On a tracked carrier, a reinforcement behind each 2.66 mm side wall holds the track drive. It fits between two rails whose facing surfaces are 198.6 mm apart; the drive axis lies 82 mm above the lower one. From outside comes a bearing housing with a 74 mm spigot, 10 mm long, held by four M8 screws on a 100 mm circle, at 45° to the vertical. From inside comes a 13 kg gear motor with a 140 mm square flange and four M8 screws on a 116 mm square. Either must come off without the other. Track pull reaches 3,200 N, acting 90 mm outside the wall, and drive torque 160 N·m. It is used outdoors. Yearly quantity: 100.

Track pull tips the housing with 3,200 N × 90 mm = 288 N·m, more than a 2.66 mm wall should take alone. A 7.94 mm S235 plate behind it spreads that load. It is 150 mm wide, which covers the motor's flange, and fills the full 198.6 mm between the rails, so it can be welded to both as well as to the wall.

Eight M8 threads in the plate itself let housing and motor be unscrewed separately. The two most heavily loaded housing screws see about 1.4 kN each. The opening is 74.6 mm, 0.3 mm clear all round the spigot, and leaves 8.7 mm of steel beside the nearest threads.

Outline and opening are laser-cut. The threads are drilled and tapped after welding, because weld heat would pull them out of place.

CAD program (build123d, mm):

```python
"""Motor plate, drawn flat: the origin is on the drive axis, 82 mm above the lower rail, Y points up and Z runs through the thickness. DRIVE_Z and the hull's heights count from the ground."""

import math
from functools import cache
from build123d import *

SIDES = (-1, 1)  # signs of the motor screws' places, across and up
HULL_BOTTOM = 86
HULL_TOP = 350
SKIN_T = 1.9
TUBE = 25.4
CROSS = 38.1
FLOOR_Z = HULL_BOTTOM + SKIN_T
DECK_Z = FLOOR_Z + CROSS
POST_H = HULL_TOP - TUBE - DECK_Z
MOTOR_PLATE_W, MOTOR_PLATE_T = 150, 7.94
DRIVE_Z = 208
HOUSING_SPIGOT = 74
MOUNT_BOLT_R, MOTOR_BOLT_PITCH = 50, 116  # housing and gear motor each have four screws of their own in the motor plate


def polar(r, angle):
    return (r * math.cos(math.radians(angle)), r * math.sin(math.radians(angle)))


HOUSING_BOLTS = [polar(MOUNT_BOLT_R, angle) for angle in range(45, 360, 90)]
MOTOR_BOLTS = [(a * MOTOR_BOLT_PITCH / 2, b * MOTOR_BOLT_PITCH / 2) for a in SIDES for b in SIDES]


def drive_opening(screw_hole):
    with BuildSketch() as holes:
        Circle(HOUSING_SPIGOT / 2 + 0.3)
        with Locations(*HOUSING_BOLTS, *MOTOR_BOLTS):
            Circle(screw_hole / 2)
    return holes.sketch


@cache
def make_motor_plate():
    with BuildPart() as p:
        with BuildSketch():
            with Locations((0, DECK_Z + POST_H / 2 - DRIVE_Z)):
                RectangleRounded(MOTOR_PLATE_W, POST_H, 3)
            add(drive_opening(8), mode=Mode.SUBTRACT)
        extrude(amount=MOTOR_PLATE_T)
    return p.part


result = make_motor_plate()
```
